- The fixed tube of a telescope's focuser. It lets the focus tube slide 20 mm but not turn.
- Datum: the rear end.
- Front: soldered into a socket 26.1 mm across and 8 deep, with its floor 75.5 from the datum.
- Outside: two collars, bore 26.05 and 7.5 wide, centred at 3.75 and 40.25. Each is located by a 2 mm screw tip that enters 0.8 mm, in line with the drive pin.
- Between the collars turns a focus ring, bore 26.1, which hides this stretch.
- Inside: the focus tube, 23.95 across, with a felt strip that rubs on the bore.
- A 5 mm drive pin stands out from the focus tube. It is centred at 22 and moves 10 each way, with up to 20 N sideways.
- Dry indoor use; 600 a year.

The pin has to be guided straight and stopped at both ends, and one closed slot does both. It is 5.1 mm wide for the 5 mm pin, and 20 mm between its end centres. It runs from 9.4 to 34.6 mm, wholly under the focus ring, so it doesn't show.

The tube is turned from free-cutting brass, 26 mm outside and 24 inside, and the slot is milled. The 1 mm wall gives the pin a firm flank at 20 N. The bore leaves the focus tube 0.05 mm of play.

The collars' screws enter two 2.05 mm holes in line with the slot. They act as dowels, so no screw presses on the thin wall, and at 0.8 mm deep their tips stay clear of the sliding tube. The length of 75.5 mm fills the socket.

CAD program (OpenSCAD, mm):

```openscad
// Guide tube.

$fn = 96;

PLAY = 0.05;
EDGE = 0.3;
COLLAR_SCREW = [2, 2, 3.8, 1.3];
BARREL_AT = -56;
SOCKET = 6;
REDUCER_LEN = 25;
GUIDE_D = 26;
GUIDE_BORE = 24;
GUIDE_AT = -142.5;
GUIDE_SOCKET = 8;
COLLAR_W = 7.5;
GRIP_LEN = 29;
FOCUS_TRAVEL = 20;
PIN_SLOT_W = 5.1;
REDUCER_AT = BARREL_AT + SOCKET - REDUCER_LEN;
GUIDE_LEN = REDUCER_AT + GUIDE_SOCKET - GUIDE_AT;
PIN_Z = COLLAR_W + GRIP_LEN / 2;
COLLAR_ZS = [COLLAR_W / 2, 1.5 * COLLAR_W + GRIP_LEN];
EPS = 0.01;

module guide() {
    rotate_extrude()
        polygon([
            [GUIDE_BORE / 2, 0],
            [GUIDE_D / 2 - EDGE, 0],
            [GUIDE_D / 2, EDGE],
            [GUIDE_D / 2, GUIDE_LEN - EDGE],
            [GUIDE_D / 2 - EDGE, GUIDE_LEN],
            [GUIDE_BORE / 2, GUIDE_LEN]
        ]);
}

module pin_slot() {
    hull()
        for (z = [-FOCUS_TRAVEL / 2, FOCUS_TRAVEL / 2])
            translate([0, 0, PIN_Z + z])
                rotate([0, 90, 0])
                    cylinder(d = PIN_SLOT_W, h = GUIDE_D);
}

module screw_holes() {
    for (z = COLLAR_ZS)
        translate([GUIDE_D / 2 - 3, 0, z])
            rotate([0, 90, 0])
                cylinder(d = COLLAR_SCREW[0] + PLAY, h = 3 + EPS);
}

difference() {
    guide();
    pin_slot();
    screw_holes();
}
```
